This block guides the upper end of a vertical ball screw in a robot's lift. The bearings at the lower end take all the thrust. Sizes count from the screw's axis.

- Bearing: 10 x 26 x 8 mm. Its lower face lies 2 mm above the lower edge of the slot described next.
- Mounting: an aluminium backplate with a slot 1 mm deep and 15.1 mm high. The slot's floor is 24 mm behind the axis. Two M5 screws come through the plate at 20 mm to each side, at half the slot's height, and reach 10.5 mm past its floor.
- The carriage passes 27 mm to either side, and a tube moves 39 mm in front.
- The steel screw is 400 mm long and turns at up to 3,000 rpm; the frame warms by up to 30 K.
- Radial load only, from the screw's own run-out.
- 200 robots a year, one block in each.

Steel and aluminium grow differently: over 400 mm and 30 K the gap is 400 x 11.5e-6 x 30 = 0.14 mm. The bearing must therefore be free to slide, and its seat is a plain 26 mm bore right through, without a shoulder. The block is 15 mm high, so the 8 mm bearing has 2 mm of seat below it and 5 mm above.

A width of 52 mm clears the passing carriage by 1 mm on each side and leaves room for the M5 threads beside the bore. The threads are 12.5 mm deep for the screws' 10.5 mm. In front of the bore a 5 mm wall is enough for a load this small.

The foot fits the slot's height, which sets the block square to the screw. The material is 6061-T6, milled, and the bore is cut in the same set-up as the foot, so that seat and foot stay true to each other. A chamfer at the lower edge leads the bearing in.

CAD program (build123d, mm):

```python
"""Steady block."""

from build123d import *

COLUMN_D = 280
COLUMN_Y = -15  # the column's middle
FRONT = COLUMN_Y - COLUMN_D / 2
SHEET_T = 2
BACK_T = 16
BACK_SLOT = 1
BACK_Y = FRONT + SHEET_T + BACK_T  # its inner face
RAIL_Y = BACK_Y - BACK_SLOT
SCREW_Y = -114
SUPPORT_W = 52
SUPPORT_REACH = 18
SUPPORT_XS = (-20, 20)
SUPPORT_THREAD = 12.5
STEADY_H = 15
THREAD_PITCH = {2: 0.4, 3: 0.5, 4: 0.7, 5: 0.8, 6: 1, 8: 1}
LOW, HIGH = (Align.CENTER, Align.CENTER, Align.MIN), (Align.CENTER, Align.CENTER, Align.MAX)
FLIP = Rot(180, 0, 0)


def above(points, z):
    return [Pos(x, y, z) for x, y in points]


def below(points, z):
    return [Pos(x, y, z) * FLIP for x, y in points]


def before(points, y):
    return [Pos(x, y, z) * Rot(90, 0, 0) for x, z in points]


def disc(d, z0, z1, at=((0, 0),), mode=Mode.ADD):
    with Locations(*above(at, z0)):
        Cylinder(d / 2, z1 - z0, align=LOW, mode=mode)


def prism(outline, z0, z1, mode=Mode.ADD):
    extrude(outline.moved(Pos(0, 0, z0)), amount=z1 - z0, dir=(0, 0, 1), mode=mode)


def drill(places, d, depth):
    with Locations(*places):
        Cylinder(d / 2, depth, align=HIGH, mode=Mode.SUBTRACT)


def tap_blind(places, m, depth, spare=2):
    """A blind thread; its core hole runs on by some pitches."""
    drill(places, m, depth)
    drill(places, m - THREAD_PITCH[m], depth + spare * THREAD_PITCH[m])


def lead_in(places, d, size=0.5):
    with Locations(*places):
        Cone(d / 2, d / 2 + size, size, align=HIGH, mode=Mode.SUBTRACT)


def support_outline():
    with BuildSketch() as outline:
        with Locations((0, SUPPORT_REACH)):
            Rectangle(SUPPORT_W, SUPPORT_REACH + SCREW_Y - RAIL_Y, align=(Align.CENTER, Align.MAX))
    return outline.sketch


with BuildPart() as block:
    prism(support_outline(), 0, STEADY_H)
    disc(26, 0, STEADY_H, mode=Mode.SUBTRACT)  # bearing 6000, free to slide
    lead_in(below([(0, 0)], 0), 26)
    tap_blind(before([(x, STEADY_H / 2) for x in SUPPORT_XS], RAIL_Y - SCREW_Y), 5, SUPPORT_THREAD)

result = block.part
```
